- Closes the joint between two halves of a ring worn round a leg. It is put on by finger while a hex key turns the screw from the other side.
- Datum: the ring face on which it sits, at the screw's axis.
- Screw: M6 × 1, with its thread standing 9.5 mm out of that face. Its 8 mm shoulder ends 1.5 mm below the face.
- The ring's band is 20 mm wide there, with the screw in its middle. The inner edge faces the patient's leg, so nothing may stand over it.
- Gloved hands, disinfectant wipes, no sharp edges.
- 40 a year.

Fingers need something to hold, so this is a round knurled nut instead of a thin hexagon. At 15 mm across it stays 2.5 mm inside each edge of the 20 mm band. It is 13 mm long: the screw's 9.5 mm of thread ends inside it, so no thread end stands out to catch a glove.

It is turned from 303 stainless bar, which cuts easily and resists most wipes, and is knurled and tapped right through. The outer end has a 1.2 mm chamfer and the seating end 0.5 mm. Tumbling and polishing take the edge off the knurl, and the nut is then passivated.

CAD program (CadQuery, mm):

```python
"""Lap nut. Knurled round nut on the screw that closes a ring."""

import cadquery as cq

LAP_NUT_D, LAP_NUT_LONG, LAP_NUT_THREAD = 15, 13, 6

result = (
    cq.Workplane("XY")
    .circle(LAP_NUT_D / 2)
    .extrude(LAP_NUT_LONG)
    .faces("<Z").edges().chamfer(0.5)
    .faces(">Z").edges().chamfer(1.2)
    .faces(">Z").workplane().hole(LAP_NUT_THREAD)
)
```
